Four live spring leaves must be held on a relay's rocking carrier by a single bar. It also carries the reed for the hand test. In mm from the hinge edge, x forward, y across, z up:

- Leaves: 0.3 thick, 2.2 wide, y=±2.2 and ±6.6, front faces x=2.6. Their seat ends at z=-6.6; below it they bend freely to contacts at z=-19.9.
- Carrier, of PBT-GF30 V0: a 0.8 peg through each leaf at z=-4.7, up to x=2.9; fins 0.8 thick at y=0 and ±4.4, front x=3.1 down to z=-8.3; lands at x=2.6, y=±7.7 to ±8.7, z=-6.6 to -2.8.
- Reed: steel, 0.25 x 2.4, y=-3.2, rear face x=3.8, 1.2 hole at z=-4.2. It is pressed rearward at z=-13.5 with up to about 4 N (estimate).

The assembly swings 10 million times. Make 1,000,000 a year.

I mould the bar in the carrier's own plastic, PBT-GF30 V0, so that it can be welded ultrasonically to the three fins and two lands. It is 17.4 wide, 5.4 high and 1.4 thick.

- The back presses on the leaves from z=-2.8 to -6.6. Below that it is cut back 0.2, so a leaf keeps its free 13.3. Without the relief a leaf bending forward would have only 11.7, and be (13.3 / 11.7)³ = 1.5 times as stiff.
- Grooves 1.0 wide take the fins with 0.1 a side. Four 0.9 seats clear the pegs.
- In front, a channel 2.5 wide and 0.2 deep keeps the reed straight. The bar runs down to z=-8.2 to back it.
- A 1.2 stud, heat staked to a 2.0 head, holds the reed. The reed levers over the bar's lower edge: 4 x 5.3 / 4.0 = 5.3 N, or 5.3 / 1.13 = 5 MPa in the stud.

The model, in build123d:

```python
"""Clamp bar."""

from build123d import *

WALL = 0.8
PLAY = 0.1
RUNNING = 0.2
PIN_PITCH = 4.4
COLUMNS, BARRIERS = (-1.5, -0.5, 0.5, 1.5), (-PIN_PITCH, 0, PIN_PITCH)
LENGTH = 27.7
CARRIER_W = 17.4
SEAT_X = 2.3
WELD_X = 3.1
BAR_X, BAR_TOP, CLAMP_Z, BAR_Z = 4.0, -2.8, -6.6, -8.2
PEG_D, PEG_H, PEG_ROWS = 0.8, 0.6, (-4.7, -0.7)  # two pegs keep each leaf from turning
REED_X = 3.8
REED_T = 0.25
REED_W = 2.4
REED_STUD = 1.2
REED_STUD_Z = -4.2
BLADE_T = 0.3
BUTTON_Y = -3.2


def across(x):
    return Plane.YZ.offset(x)


def outline(plane, corners):
    with BuildSketch(plane) as sketch:
        Polygon(*[c[:2] for c in corners], align=None)
        for u, v, r in (c for c in corners if len(c) == 3 and c[2]):
            fillet(sketch.vertices().sort_by_distance((u, v, 0))[0], r)
    return sketch.sketch


def rect(plane, u0, u1, v0, v1, r=0):
    return outline(plane, [(u0, v0, r), (u1, v0, r), (u1, v1, r), (u0, v1, r)])


def centred(plane, w, h, r=0, at=(0, 0)):
    return rect(plane, at[0] - w / 2, at[0] + w / 2, at[1] - h / 2, at[1] + h / 2, r)


def discs(plane, d, *centres):
    with BuildSketch(plane) as sketch:
        with Locations(*centres or [(0, 0)]):
            Circle(d / 2)
    return sketch.sketch


PEGS = [(c * PIN_PITCH, z) for c in COLUMNS for z in PEG_ROWS]
CLAMP_X = SEAT_X + BLADE_T
staked = True

y, head_d, head_h = CARRIER_W / 2, 2.0, 0.3
with BuildPart() as bar:
    extrude(rect(across(CLAMP_X), -y, y, BAR_Z, BAR_TOP), BAR_X - CLAMP_X)
    # Behind: room for the leaves to bend, grooves for the fins and seats for the pegs
    extrude(rect(across(CLAMP_X), -y, y, BAR_Z, CLAMP_Z), RUNNING, mode=Mode.SUBTRACT)
    for c in BARRIERS:
        extrude(rect(across(CLAMP_X), c - WALL / 2 - PLAY, c + WALL / 2 + PLAY, BAR_Z, BAR_TOP), WELD_X - CLAMP_X, mode=Mode.SUBTRACT)
    extrude(discs(across(SEAT_X), PEG_D + PLAY, *PEGS), PEG_H + PLAY, mode=Mode.SUBTRACT)
    # In front: the reed's channel and stud
    extrude(centred(across(REED_X), REED_W + PLAY, LENGTH, at=(BUTTON_Y, 0)), BAR_X - REED_X, mode=Mode.SUBTRACT)
    extrude(discs(across(REED_X), REED_STUD, (BUTTON_Y, REED_STUD_Z)), REED_T + (0 if staked else head_h * (head_d / REED_STUD) ** 2))
    if staked:
        extrude(discs(across(REED_X + REED_T), head_d, (BUTTON_Y, REED_STUD_Z)), head_h)

result = bar.part
```
